Each dust cap of our charging cable hangs on a bought TPE band, 5 × 2.2 mm. Your part joins the band's free end to the cable's bend boot.

The boot has a groove 23 mm in diameter and 2.6 mm wide. On the side towards the cable, from which your part arrives, the boot is 26.6 mm across beside the groove and tapers to 23 mm at its tip. The part goes on by hand, without tools, and should then turn in the groove so that the band doesn't wind up. A user may tug the band with 25 N. It is used outdoors from −25 to +50 °C. Number needed: 40,000 a year.

Fitting by hand over a 26.6 mm shoulder into a 23 mm groove means stretching the bore by 16%, which a TPE ring does easily. It then springs back into the groove. Whether it stays there under a 25 N tug is open: the tug puts 0.7 MPa into the ring's two sides, 8 × 2.2 mm each, and stretches a TPE of 70 Shore A (modulus about 5.5 MPa) by some 13%, close to the 16% that lets it off again. I would pull the ring on its boot too, towards the cable. If it slips off, groove and bore must both go down to 21 mm, which raises the 16% to 27%.

The ring is flat, 23 mm inside and 39 mm outside. At 2.2 mm thick it matches the band and has 0.4 mm of play in the groove, so it can turn. Being flat, it needs only a simple two-plate mould.

A lug reaches 29 mm from the centre and is moulded onto the last 5 mm of the band, with at least 1 mm of material on either side. TPE fuses to TPE there over 33 mm², so a 25 N tug loads the joint to 0.8 MPa. I would pull-test that joint, since it rests on the bond alone.

CAD program (build123d, mm):

```python
"""Tether ring."""

from build123d import *

UP = (Align.CENTER, Align.CENTER, Align.MIN)
RING_ID = 23
RING_OD = 39
CAP_FLOOR = 2.2
STRAP_W = 5
STRAP_T = CAP_FLOOR
RING_LUG = 29
PIP_D = 2.5
STRAP_LAP, SOCKET_W = 5, 7  # cap and ring are moulded onto the ends of a straight band, and not in one shot with it


def band_end(lug, length=STRAP_LAP):
    """The band's end, as it lies in a lug that reaches so far towards -y."""
    return Solid.make_box(STRAP_W, length, STRAP_T, Plane((-STRAP_W / 2, STRAP_LAP - lug - length, 0)))


with BuildPart() as ring:
    with BuildSketch():
        Circle(RING_OD / 2)
        Polygon((0, 0), (0, -RING_LUG), (SOCKET_W / 2, -RING_LUG), (SOCKET_W / 2 + 1, STRAP_LAP - RING_LUG), (10, 4 - RING_OD / 2), align=None)
        mirror(about=Plane.YZ)
        Circle(RING_ID / 2, mode=Mode.SUBTRACT)
    extrude(amount=STRAP_T)
    with Locations((0, STRAP_LAP + PIP_D - RING_LUG, STRAP_T)):
        Cylinder(PIP_D / 2, 0.6, align=UP)
    add(band_end(RING_LUG), mode=Mode.SUBTRACT)

result = ring.part
```
